An air nozzle over an enrober's belt blows surplus chocolate off the sweets. Wanted is the pipe that joins its roof to the air hose.
- Datum: the centre of a 29 mm opening in the nozzle's roof, which slopes 20 degrees down along the belt's run.
- Hose: ribbed, 32 mm bore, with a cuff 21 mm long that is held by a clip with a 20 mm band.
- The hose's other end is on the cabinet wall, 245 mm to the side of the datum, 87 mm upstream and 58 mm above it with the nozzle at its highest.
- The nozzle is set by hand up to 105 mm lower, and the hose has to follow without kinking.
- A hood closes 129 mm above the datum at the nozzle's highest setting.
- Air: an estimated 32 m³/h at a few hundred pascals.
- Chocolate splashes it; it is wiped and washed.
- 40 a year.

A straight stub would send the hose up toward the hood, where it would have to double over to reach the wall. The pipe makes the first part of that turn instead. Its mouth points toward the cabinet, about 40 degrees above level, and at the top setting stays some 50 mm under the hood.

It is stainless 304 tube, 32 mm outside to fit the hose, with a 1.5 mm wall. The 29 mm bore matches the roof's opening, so there is no step in the air's way. At 32 m³/h the air moves at 0.0089 / 0.00066 = 13 m/s.

The bend is 60 degrees at a centre radius of 48 mm, one and a half diameters. Before it are 10 mm of straight tube, cut square and welded to the roof. After it are 22 mm, enough for the 20 mm of cuff that is pushed on and for the clip's band.

CAD program (build123d, mm):

```python
"""Nozzle elbow.

The origin is the centre of the roof's opening; z stands square to the roof, so 20 degrees off upright.
The pipe bends toward +x, which on the nozzle lies along the roof toward the cabinet, turned 35 degrees upstream from square across the belt.
"""

from math import cos, radians, sin, tan
from build123d import *

THIN = 1.5
HOSE_BORE = 32
ELBOW_R = 48
ELBOW_ANGLE = 60
ELBOW_ENDS = (10, 22)
CUT = Mode.SUBTRACT


def elbow_line():
    corner, turn = ELBOW_R * tan(radians(ELBOW_ANGLE / 2)), radians(ELBOW_ANGLE)
    rise, run = ELBOW_ENDS[0] + corner, ELBOW_ENDS[1] + corner
    with BuildLine(Plane.XZ) as line:
        FilletPolyline((0, 0), (0, rise), (run * sin(turn), rise + run * cos(turn)), radius=ELBOW_R)
    return line.wire()


line = elbow_line()
with BuildPart() as elbow:
    with BuildSketch():
        Circle(HOSE_BORE / 2)
        Circle(HOSE_BORE / 2 - THIN, mode=CUT)
    sweep(path=line)

result = elbow.part
```
